- Roof and back of a switchgear gas tank, fitted last, once everything inside is in place.
- Datum: the unit's middle, its front (y back) and the floor (z up).
- Tank front wall: outer face at y 170, top edge at z 1333.
- Tank floor: underside at z 463, rear edge at y 719.
- Side walls: 982 mm apart inside, standing past the lid. Their upper rear corner is cut off from y 725, z 1326 to y 686, z 1350.
- Four 33.7 mm tubes from the front pass out through the back at x -198 and 130, z 920 and 1145.
- Channels 60 mm wide stiffen the lid inside: across the back at z 655, 920 and 1145, along the roof at x -270, 0 and 270.
- Load: 0.5 bar of gas from inside.
- Gas-tight for 30 years, closed from outside only.
- 600 a year.

Every metre of seam is a place to leak for 30 years, so roof and back are one sheet. That saves a 981 mm seam along the upper rear edge and opens the tank wide for assembly.

The sheet is 3 mm stainless 304, laser cut and bent. The widest bare strip is 210 mm, between two roof channels: 0.05 × 210² / (2 × 3²) = 123 MPa. With 2 mm it would be 276 MPa, above the steel's yield of about 210 MPa.

Two 45° bends make a 32 mm bevel at the rear corner. A square corner would stand out past the side walls' cut corner and have nothing to be welded to. The bevel stays at least 10 mm inside that cut.

The roof lies on the front wall's edge and the back covers the floor's rear edge, so all the closing seams can be reached from outside. So can those round the tubes.

The lid is 981 mm wide. At 982 mm it would be just as wide as the gap between the walls, and couldn't be counted on to go in. Its holes are 35 mm, because a 33.7 mm tube may be 0.3 mm over size and would then not enter a hole of 33.9 mm. That leaves 0.5 mm at each wall and 0.65 mm round each tube, which the seams fill.

The two back channels that the tubes pass through are welded to the lid before it goes in. Their designer is asked to open their holes from 34.7 to 36 mm, so that they don't catch the tubes first.

The model, in CadQuery:

```python
"""Tank lid."""

import math
import cadquery as cq

BAY_PITCH = 328
BAY_X = (-BAY_PITCH, 0, BAY_PITCH)
RING_X = BAY_X[:2]
STAY_PLAY = 1.3  # a stay may be 0.3 over size; the seam fills the rest
WALL = 3
TANK_X = 494
INNER_X = TANK_X - WALL
LID_X = INNER_X - 0.5  # the seam fills the gap at each side wall
TANK_FRONT = 170
TANK_BACK = 722
TANK_SUMP = 463
TANK_ROOF = 1336
INNER_BACK = TANK_BACK - WALL
ROOF_BEVEL = 32
TOP_RIB_Z = 1145
STAY_D = 33.7
STAY_X = [x + 130 for x in RING_X]
BEARER_Z = (890, 950)
MID_RIB_Z = sum(BEARER_Z) / 2

BEND_R = math.ceil(1.25 * WALL)  # inside the bend
MITRE = WALL * math.tan(math.radians(45 / 2))

STAYS = [(x, z) for z in (TOP_RIB_Z, MID_RIB_Z) for x in STAY_X]

# The section of the bent sheet in y and z, outer face and inner face
outer = [
    (TANK_BACK, TANK_SUMP),
    (TANK_BACK, TANK_ROOF - ROOF_BEVEL),
    (TANK_BACK - ROOF_BEVEL, TANK_ROOF),
    (TANK_FRONT, TANK_ROOF),
]
inner = [
    (INNER_BACK, TANK_SUMP),
    (INNER_BACK, TANK_ROOF - ROOF_BEVEL - MITRE),
    (TANK_BACK - ROOF_BEVEL - MITRE, TANK_ROOF - WALL),
    (TANK_FRONT, TANK_ROOF - WALL),
]


def bends(points):
    """The two bend edges of one face of the sheet."""
    low, high = [cq.selectors.NearestToPointSelector((0, y, z)) for y, z in points[1:3]]
    return low + high


lid = (
    cq.Workplane("YZ", origin=(-LID_X, 0, 0))
    .polyline(outer + inner[::-1])
    .close()
    .extrude(2 * LID_X)
    .edges(bends(outer))
    .fillet(BEND_R + WALL)
    .edges(bends(inner))
    .fillet(BEND_R)
)

# welded round the stays from outside
stay_holes = (
    cq.Workplane("XZ", origin=(0, INNER_BACK, 0))
    .pushPoints(STAYS)
    .circle((STAY_D + STAY_PLAY) / 2)
    .extrude(-WALL)
)

result = lid.cut(stay_holes)
```
